Two hook-on forks hang on a lift carriage and lean against its lower edge. This member takes that push.

x is measured from the carriage's centre, z from the floor with the carriage lowered; depth counts forwards from the front face of the carriage's back plate.
- Forks to ISO 2328 class 2, 100 wide, with centres from x ±112.5 to ±320. Their rear face lies at depth 16.
- Each fork's lower hook reaches round from below to z 111. The member's lower edge must be at z 97.
- Back plate: lower edge at z 117, openings from z 228 up.
- A sensor 44 mm wide sits in front, between the forks; M4 x 35 screws at x ±14, z 136, pass through 24 mm of it.
- Push from each laden fork: 10.3 kN, at worst on the lower edge.
- 100 carriages a year.

The forks' rear face lies 16 mm in front of the back plate, so the member is a 16 mm thick bar of S355. Flat stock 120 mm wide is sawn to 800 mm and milled to a width of 118. With the forks at their widest, 30 mm of bar remains beyond each.

It is 118 mm high, from z 97 to 215, and is welded to the front of the back plate below that plate's openings. The lowest 20 mm stand free below the plate, which gives the 14 mm of hook its room with 6 mm to spare.

That free edge is the weak section. If a fork presses right on it, 10.3 kN x 20 mm over a strip as wide as the fork gives 206,000 / 4,267 mm³ = 48 MPa.

Two holes are tapped M4 through the bar for the sensor. Its screws reach 11 mm into them, so no nuts are needed behind.

The part in CadQuery (millimetres):

```python
"""Bottom bar. x and z are as in the brief; y runs the same way as depth, with the back plate's front face at y 1504."""

import cadquery as cq

SIDES = (1, -1)  # right, left
FORK_FACE = 1560
FORK_T = 40
CARRIAGE_HALF = 400
CARRIAGE_Z = 97
LIP = 16
BAR_H = 118
BAR_Y = FORK_FACE - FORK_T - LIP

LOAD_SENSOR_SCREWS = [(s * 14, 136) for s in SIDES]

# The XZ workplane's normal is -y, so extrusions towards +y are negative.
result = (
    cq.Workplane("XZ", origin=(0, BAR_Y, 0))
    .moveTo(0, CARRIAGE_Z + BAR_H / 2)
    .rect(2 * CARRIAGE_HALF, BAR_H)
    .pushPoints(LOAD_SENSOR_SCREWS)
    .circle(4 / 2)
    .extrude(-LIP)
)
```
